Forty feet a year, four for each 22 g flyer. Each one joins two 0.6 mm carbon rods at an outer corner of the landing tail, and is what touches the floor.

One rod is level, its axis 1.1 mm above the floor. It comes from the tail's centre and ends 1.8 mm short of the corner point. The other slopes down at 45° from above the centre and ends at the corner point, where the two axes meet. Both are glued.

The craft may land on a single foot with its whole weight of 0.22 N, and may slide a little as it does. Film is glued between the two rods on the inner side, so keep the foot short there: it may cover the level rod for 5 mm from the corner point at most.

A wedge follows from the two rods: a flat sole 6.5 mm long, with a neck rising along the sloping rod. The sole runs 4.5 mm inward, within the 5 mm allowed, and 2 mm outward, so the foot lands on nylon and not on the end of a rod.

It is 2.2 mm wide, which leaves nearly 0.8 mm beside each rod. The level rod is held over 2.7 mm. The sloping one has a hole right through the foot, so it can be slid to its exact place while the glue is wet. The two holes don't meet, and neither rod end can foul the other.

PA12 takes knocks and sliding, and powder printing makes all forty in a corner of one build. Both holes are drilled afterwards to 0.65 mm, which gives an even glue gap.

CAD program (OpenSCAD, mm):

```openscad
// Foot. Joins a stay to its base rod; their axes meet over the origin.

$fn = 96;
eps = 0.01;

function polar(radius, angle, centre = [0, 0]) =
    centre + radius * [cos(angle), sin(angle)];

PLAY = 0.05;  // running fits and glue gaps, on the diameter
WALL = 0.8;
FIN_ROD_D = 0.6;
BASE_Z = 1.1;
NODE_D = FIN_ROD_D + 2 * WALL;
BASE_SHORT = 1.8;
FOOT_HEEL = 4.5;
FOOT_TOE = 2;
FOOT_NECK = 2.8;

neck = polar(FOOT_NECK, 135, [0, BASE_Z]);

module foot() {
    difference() {
        rotate([90, 0, 0])
            linear_extrude(NODE_D, center = true)
                polygon([
                    [-FOOT_HEEL, 0],
                    [FOOT_TOE, 0],
                    [FOOT_TOE, 0.65],
                    polar(NODE_D / 2, 45, neck),
                    polar(NODE_D / 2, 225, neck),
                    [-FOOT_HEEL, 2 * BASE_Z]
                ]);

        // stay, right through
        translate([0, 0, BASE_Z])
            rotate([0, -45, 0])
                cylinder(h = 4 * FOOT_HEEL, d = FIN_ROD_D + PLAY, center = true);

        // base rod, blind from the heel
        translate([-BASE_SHORT, 0, BASE_Z])
            rotate([0, -90, 0])
                cylinder(h = FOOT_HEEL - BASE_SHORT + eps, d = FIN_ROD_D + PLAY);
    }
}

foot();
```
